Before anyone takes the counterweight off a hand-lever sheet metal shear, the blade arm must be locked to its bracket by hand, either open or shut. Measured outward from the bracket's flank, the arm has an M20 thread from 4 to 53 mm, then a wider hole to its outer face at 73 mm; the bracket has two holes of 17.5 mm, 8 mm deep, 98.5 mm from the pivot, and a bought star knob with an M10 bush 18 mm deep turns the part, which must clear the flank when backed out. Someone may lean on the locked open arm with 700 N at 2223 mm while the counterweight is off, when the arm's own weight adds about 450 N m; together that puts (700 × 2223 + 450 000) / 98.5 = 20.4 kN across the part at the flank; the shop builds 200 shears a year with one each.

Locking means carrying 20.4 kN across a 4 mm gap, so the end is a plain dog point and no thread enters the bracket. The screw is turned from 42CrMo4, as quenched and tempered bar, which in this size yields at 750 MPa or more.

- The dog is 16.5 mm in diameter, which leaves 1 mm of play to find the hole. Its bending stress is 20.4 kN × 8.5 mm / 441 mm³ = about 393 MPa, more than mild steel bears.
- It is 13 mm long: 8 mm in the hole, 4 mm across the gap, and 1 mm inside the arm, so the thread stays in its nut.
- Four turns of 2.5 mm pitch move it 10 mm, from the hole's floor to 2 mm clear of the flank.
- The M20 thread is 70 mm long. With the dog tight on the floor, the knob's seat still stands 2 mm outside the arm.
- The knob runs up to the shoulder of an M10 stud, 16 mm long, with a thread relief.

The model, in build123d:

```python
"""Parking screw. Origin: the tip of its dog point. The knob is run up to the stud's shoulder with thread locker."""

import math
from build123d import *

RELIEF = {8: (6, 2.5), 10: (7.7, 3), 12: (9.4, 3.5), 16: (13, 4), 30: (27.7, 4)}  # DIN 76 thread reliefs: diameter, width
CENTRE_DEPTH = 5  # of a centre hole of 60 degrees
PARK_DOG_D = 16.5
PARK_DOG_L = 13
PARK_THREAD_L = 70
KNOB_STUD = 16
X = Vector(1, 0, 0)
Z = Vector(0, 0, 1)
UP = (Align.CENTER, Align.CENTER, Align.MIN)
DOWN = (Align.CENTER, Align.CENTER, Align.MAX)
CORNER = (Align.MIN, Align.MIN, Align.MIN)


def toward(at, z_way, x_way=None):
    return Plane(origin=at, x_dir=x_way, z_dir=z_way).location


def centre_hole(at, along):
    with Locations(toward(at, along)):
        Cone(CENTRE_DEPTH * math.tan(math.radians(30)), 0, CENTRE_DEPTH, align=UP, mode=Mode.SUBTRACT)


def step(d, start, end, lead_in=0):
    """A length of a turned piece along z, chamfered at its end."""
    sense = Z if end > start else -Z
    with Locations(toward((0, 0, start), sense, X)):
        Cylinder(d / 2, abs(end - start) - lead_in, align=UP)
    if lead_in:
        with Locations(toward((0, 0, end), sense, X)):
            Cone(d / 2, d / 2 - lead_in, lead_in, align=DOWN)


def groove(d, start, width):
    """A turned groove or thread relief along z, down to that diameter."""
    with BuildSketch(Plane.XZ, mode=Mode.PRIVATE) as section:
        with Locations((d / 2, start)):
            Rectangle(10, width, align=CORNER[:2])
    revolve(section.sketch, Axis.Z, mode=Mode.SUBTRACT)


def relief(m, shoulder, sense=1):
    """The groove in which a thread along z ends at its shoulder."""
    d, width = RELIEF[m]
    groove(d, min(shoulder, shoulder + sense * width), width)


collar = PARK_DOG_L + PARK_THREAD_L
with BuildPart() as part:
    step(PARK_DOG_D, PARK_DOG_L, 0, 1)
    step(20, collar, PARK_DOG_L, (20 - PARK_DOG_D) / 2)
    step(10, collar, collar + KNOB_STUD, 1)
    relief(10, collar)
    centre_hole((0, 0, 0), Z)

result = part.part
```
